A toy spider runs on two narrow wheels. Each also works the legs on its side by moving a slotted yoke to and fro.

From the toy's centre plane, along the axle (mm):
- Steel axle, 2.0, knurled to 2.1, ends at 18.5. It must turn with the wheel at up to 88 mN m.
- Gearbox wall at 14.4; it takes the wheel's inward thrust. Axle float is 0.25 in and 0.3 out.
- Body slot from 14.6 to 20.3 near the floor.
- Soft tyre: 30 outside, 24.4 bore, 4.2 wide from 15.3 to 19.5, with an inner groove 1.6 wide and 0.5 deep at mid width.
- Yoke: acetal, from 20.4 to 22.8, with an upright slot 3.55 wide. It needs a stroke of 1 each way and pushes back with up to 13 N while a leg is held.

Speed is 177 rpm, on household floors. Yearly need: 200,000.

One injection moulding in nylon can be wheel, hub and crank together, and nylon slides well in the acetal yoke.

The crank pin is 3.4 across, set 1 off centre for the stroke, and 3.3 long, so it reaches the yoke's outer face. With 13 N at 2.1 from the wheel's face, it sees about 7 MPa.

With so small a throw, the pin stands over the axle's end. The bore is therefore blind: 3.85 deep and 1.98 wide, pressed on the knurl, with 1 of material left beyond it.

The wheel is dished, with rim and web 1.5 thick, which keeps the walls even. Its 5 mm hub stands 0.65 proud of the rim on the inner side and meets the gearbox wall after 0.25, before the tyre can rub.

The rim is 25 across, so the tyre is stretched by 0.6. A bead 1.6 wide and 0.5 high fills the tyre's groove and stops it walking off sideways.

The model, in FreeCAD:

```python
"""Wheel. A dished wheel with the crank pin on its outer face."""

import math

import FreeCAD as App
import Part
from FreeCAD import Vector

RIM_D = 25
WHEEL_Y = (15.3, 19.5)
RIM_BEAD = (1.6, 0.5)  # keeps the tyre on: width, height
WHEEL_WEB = 1.5
WHEEL_HUB = 5
END_FLOAT = 0.25
PRESS_BORE = 1.98
LEAD_IN = 0.3
AXLE_Y = (0.3, 18.5)
THROW, CRANK_PIN, CRANK_REACH = 1, 3.4, 3.3
GEAR_BAY_OUT = 14.4

(y0, y1), r, hub = WHEEL_Y, RIM_D / 2, GEAR_BAY_OUT + END_FLOAT
web = y1 - WHEEL_WEB
mid = (y0 + y1) / 2
profile = [
    (0, hub),
    (WHEEL_HUB / 2 - 0.1, hub),
    (WHEEL_HUB / 2, web),
    (r - WHEEL_WEB, web),
    (r - WHEEL_WEB + 0.1, y0),
    (r, y0),
    (r, mid - RIM_BEAD[0] / 2),
    (r + RIM_BEAD[1], mid - RIM_BEAD[0] / 2),
    (r + RIM_BEAD[1], mid + RIM_BEAD[0] / 2),
    (r, mid + RIM_BEAD[0] / 2),
    (r, y1),
    (0, y1),
    (0, hub),
]
face = Part.Face(Part.makePolygon([Vector(x, 0, z) for x, z in profile]))
wheel = face.revolve(Vector(0, 0, 0), Vector(0, 0, 1), 360)

pin = Part.makeCylinder(CRANK_PIN / 2, CRANK_REACH, Vector(THROW, 0, y1))
top = [e for e in pin.Edges if e.BoundBox.ZMin > y1 + CRANK_REACH - 0.01]
pin = pin.makeChamfer(LEAD_IN, top)
wheel = wheel.fuse(pin).removeSplitter()

# blind bore for the axle, countersunk at the hub face
bore = Part.makeCylinder(PRESS_BORE / 2, AXLE_Y[1] - hub, Vector(0, 0, hub))
sink = Part.makeCone(PRESS_BORE / 2 + 0.2, PRESS_BORE / 2, 0.2 / math.tan(math.radians(60 / 2)), Vector(0, 0, hub))
wheel = wheel.cut(bore).cut(sink)

result = wheel
Part.show(result)
```
